- One of two bars, side by side, that form the forked handle of a rope winch.
- Datum: axle axis and the handle's mid-plane. The bar turns on a 12 mm tube.
- The fork straddles a drum 35 mm wide and swings inside a frame 45 mm wide.
- An M8 bolt, 67 mm from the axle, carries a drive pawl between the bars. The pawl needs the full fork width up to 95 mm from the axle.
- From 325 mm outward the two bars lie together in a soft sleeve, pushed on from the end, that must not slip off. The hand pulls at 374 mm.
- Each bar carries 200 N of hand force in normal use. It must fold below 460 N, as a warning before the winch's load parts break.
- Outdoor use. 50,000 a year.

The bar has to be strong enough and no stronger, so I choose S235 strip, 25 × 4 mm, ordered with a yield of 235 to 320 MPa, pierced, notched, cranked and parted off in a progressive die, then zinc plated.

The weakest section is at the 8.5 mm pawl hole, 307 mm from the hand. At the full 25 mm width and the least yield of S235 it would fold at 235 × 553 / 307 = 423 N, under the limit. But the rule would then allow a yield of no more than 460 × 307 / 553 = 255 MPa, and plain S235 often comes at 300 MPa, which would fold only at 540 N. So both edges are cut in by 1.25 mm at the pawl hole, which leaves the bar 22.5 mm wide there. With the yield that I order, it folds at 235 × 434 / 307 = 332 N to 320 × 434 / 307 = 452 N, and 200 N gives 200 × 307 / 319 = 192 MPa. The cuts are arcs only 14 mm long, so that the edge stays whole 49 mm from the axle, where the lever meets its stop. I ask the designer of the partner bar for the same cuts and the same strip, since it has to fold too.

The fork leg runs 18 to 22 mm from the mid-plane, with 0.5 mm of play to drum and frame. Between 112 and 178 mm it cranks in to meet its partner. The lower bend has a wide 100 mm radius, the upper one 24 mm. Three 4.2 mm rivet holes, 55 mm apart, join the pair.

Near the tip, three notches in each edge, 1.5 mm deep, let the stretched sleeve sink in and hold.

The model, in FreeCAD:

```python
"""Front lever bar."""

from math import atan2, tan
import FreeCAD as App
import Part
from FreeCAD import Vector

PLAY, RIVET_PLAY = 0.5, 0.2  # beside what turns, and round a rivet
M8_HOLE = 8.5
BAR_W, BAR_ROUND = 25, 10
FRAME_GAP = 45
PIVOT_HOLE = 12.5
BAR_T, LEVER_TAIL, LEVER_L, FORK_LOW, FORK_HIGH, FORK_BENDS = 4, 15, 420, 112, 178, (100, 24)
PAWL_AT = 67
WAIST_CUT, WAIST_R = 1.25, 20  # cut into each edge at the pawl hole, so that strip of at most 320 MPa yield folds there below 460 N
FIRST_RIVET, RIVET_PITCH, LEVER_RIVET = 193, 55, 4
BARBS, BARB_PITCH, BARB_L, BARB_DEPTH, BARB_ROUND = 3, 12, 6, 1.5, 1  # notches in the lever's edges that the stretched grip sinks into
FORK_W = FRAME_GAP - 2 * PLAY
FORK_GAP = FORK_W - 2 * BAR_T
LEG = (FORK_GAP + BAR_T) / 2
LEVER_RIVETS = [FIRST_RIVET + k * RIVET_PITCH for k in range(3)]
LEVER_HOLES = [(0, PIVOT_HOLE), (PAWL_AT, M8_HOLE), *((x, LEVER_RIVET + RIVET_PLAY) for x in LEVER_RIVETS)]

# the strip's corners at its two bends, below and above its middle line
MITRE = BAR_T / 2 * tan(atan2(LEG - BAR_T / 2, FORK_HIGH - FORK_LOW) / 2)
LOW_UNDER = (FORK_LOW - MITRE, LEG - BAR_T / 2)
LOW_OVER = (FORK_LOW + MITRE, LEG + BAR_T / 2)
HIGH_UNDER = (FORK_HIGH - MITRE, 0)
HIGH_OVER = (FORK_HIGH + MITRE, BAR_T)


def edge_at(shape, point):
    return min(shape.Edges, key=lambda e: e.CenterOfMass.distanceToPoint(point))


profile = [
    (-LEVER_TAIL, LEG - BAR_T / 2), LOW_UNDER, HIGH_UNDER, (LEVER_L, 0),
    (LEVER_L, BAR_T), HIGH_OVER, LOW_OVER, (-LEVER_TAIL, LEG + BAR_T / 2),
]
outline = Part.makePolygon([Vector(x, -BAR_W / 2, z) for x, z in profile + profile[:1]])
bar = Part.Face(outline).extrude(Vector(0, BAR_W, 0))
for (x, z), radius in [
    (LOW_UNDER, FORK_BENDS[0]),
    (LOW_OVER, FORK_BENDS[0] + BAR_T),
    (HIGH_OVER, FORK_BENDS[1]),
    (HIGH_UNDER, FORK_BENDS[1] + BAR_T),
]:
    bar = bar.makeFillet(radius, [edge_at(bar, Vector(x, 0, z))])

for x, z, radius in [(-LEVER_TAIL, LEG, BAR_ROUND), (LEVER_L, BAR_T / 2, BAR_T / 2)]:
    bar = bar.makeFillet(radius, [edge_at(bar, Vector(x, y, z)) for y in (-BAR_W / 2, BAR_W / 2)])

triangle = Part.makePolygon([
    Vector(0, BARB_ROUND - BARB_DEPTH, 0),
    Vector(0, BARB_ROUND, 0),
    Vector(-BARB_L, BARB_DEPTH, 0),
    Vector(0, BARB_ROUND - BARB_DEPTH, 0),
])
notch = Part.Face(triangle).makeOffset2D(BARB_ROUND).extrude(Vector(0, 0, BAR_T))
for k in range(BARBS):
    barb = notch.translated(Vector(LEVER_L - (k + 1) * BARB_PITCH, BAR_W / 2, 0))
    bar = bar.cut(barb).cut(barb.rotated(Vector(0, 0, BAR_T / 2), Vector(1, 0, 0), 180))

waist_y = BAR_W / 2 - WAIST_CUT + WAIST_R
for y in (waist_y, -waist_y):
    bar = bar.cut(Part.makeCylinder(WAIST_R, LEG + BAR_T, Vector(PAWL_AT, y, 0)))

for x, d in LEVER_HOLES:
    bar = bar.cut(Part.makeCylinder(d / 2, LEG + BAR_T, Vector(x, 0, 0)))

result = bar
Part.show(result)
```
